First gear of a small servo's drive, fixed on the motor's shaft. Heights are from the motor's front face.
- Shaft: 1 mm steel, tip at 2.8 mm, with a straight knurl of 1.04 mm from 1.4 to 2.4 mm. The motor's boss ends at 0.8 mm.
- Drives a nylon wheel of 48 teeth, module 0.2, 20 degrees, shift -1.1, tip circle 9.56 mm, at 5.6 mm centres, with its face from 1.2 to 2.1 mm. Reduction 5.33.
- The motor goes in with this gear already on it, through a 3.03 mm hole.
- Up to 1.2 mN m and 27,500 rpm, both directions, light grease.
- Must be quiet and cheap at 300,000 a year.

A reduction of 5.33 from 48 teeth fixes 9 teeth. At module 0.2 that is a tiny gear, so the teeth get a positive shift of 0.4, which thickens their roots. The tip circle becomes 2.34 mm and passes the 3.03 mm hole with 0.34 mm to spare all round.

The load is only 1.2 mN m / 0.88 mm = 1.4 N, so plain PA6 is strong enough and runs quietly. It is injection moulded.

The bore is 0.95 mm, 0.05 mm tight on the plain shaft and tighter on the knurl, with a lead-in at the motor's end. Only 0.27 mm of nylon remains between bore and tooth root, and 0.19 mm at the mouth of the lead-in. The mould must be proved there, and the wheel must allow for the gear growing slightly when pressed on. Nothing but the press fit keeps it in place.

At 1.8 mm long it reaches from 1 mm to the shaft's tip and covers the wheel's whole face.

CAD program (build123d, mm):

```python
"""Pinion. Its end toward the motor lies on z = 0, which is 1 mm in front of the motor's front face."""

import math
from collections import namedtuple
from build123d import *

PLAY = 0.1
PINION_GRIP = 0.05
Teeth = namedtuple("Teeth", "module count shift tip_d root_d root_r")
PRESSURE_ANGLE, BACKLASH = 20, 0.1  # backlash in modules
MOTOR_PINION = Teeth(0.2, 9, 0.4, 2.34, 1.48, 0.09)
PINION_H = 1.8
MOTOR_SHAFT_D = 1


def polar(r, degrees):
    return r * math.cos(math.radians(degrees)), r * math.sin(math.radians(degrees))


def teeth(gear, phase=0):
    """Involute teeth that run into their root circle by tangent fillets; the middle of one tooth lies at the angle phase."""
    pressure, pitch = math.radians(PRESSURE_ANGLE), 360 / gear.count
    base = gear.module * gear.count / 2 * math.cos(pressure)
    root, tip = gear.root_d / 2, gear.tip_d / 2
    thickness = math.pi / 2 + 2 * gear.shift * math.tan(pressure) - BACKLASH / 2
    at_base = thickness / gear.count + math.tan(pressure) - pressure

    def half(r):
        angle = math.acos(min(base / r, 1))
        return math.degrees(at_base - math.tan(angle) + angle)

    # The fillet meets the flank at the radius foot; under the base circle the flank is radial
    centre = root + gear.root_r
    foot = math.sqrt(centre**2 - gear.root_r**2)
    if foot > base:
        foot = math.hypot(base, math.sqrt(centre**2 - base**2) - gear.root_r)
    toe = half(foot) + math.degrees(math.acos((centre**2 + foot**2 - gear.root_r**2) / (2 * centre * foot)))

    start = max(base, foot)
    radii = [start + (tip - start) * k for k in (0, 0.15, 0.4, 0.7, 1)]
    with BuildLine() as tooth:
        for side in (-1, 1):
            Spline([polar(r, side * half(r)) for r in radii])
            if start > foot:
                Line(polar(foot, side * half(foot)), polar(start, side * half(foot)))
            TangentArc(polar(root, side * toe), polar(foot, side * half(foot)), tangent=polar(1, side * (toe - 90)))
        ThreePointArc(polar(tip, -half(tip)), polar(tip, 0), polar(tip, half(tip)))
        ThreePointArc(polar(root, toe), polar(root, pitch / 2), polar(root, pitch - toe))
    with BuildSketch() as outline:
        make_face([edge.rotate(Axis.Z, phase + k * pitch) for k in range(gear.count) for edge in tooth.edges()])
    return outline.sketch


def gap_first(gear):
    """The phase that turns a gap toward -X, where the wheel lies."""
    return 180 + 180 / gear.count


with BuildPart() as pinion:
    extrude(teeth(MOTOR_PINION, gap_first(MOTOR_PINION)), amount=PINION_H)
    with Locations(Rot(180, 0, 0)):
        CounterSinkHole((MOTOR_SHAFT_D - PINION_GRIP) / 2, (MOTOR_SHAFT_D + PLAY) / 2, PINION_H, 30)

result = pinion.part
```
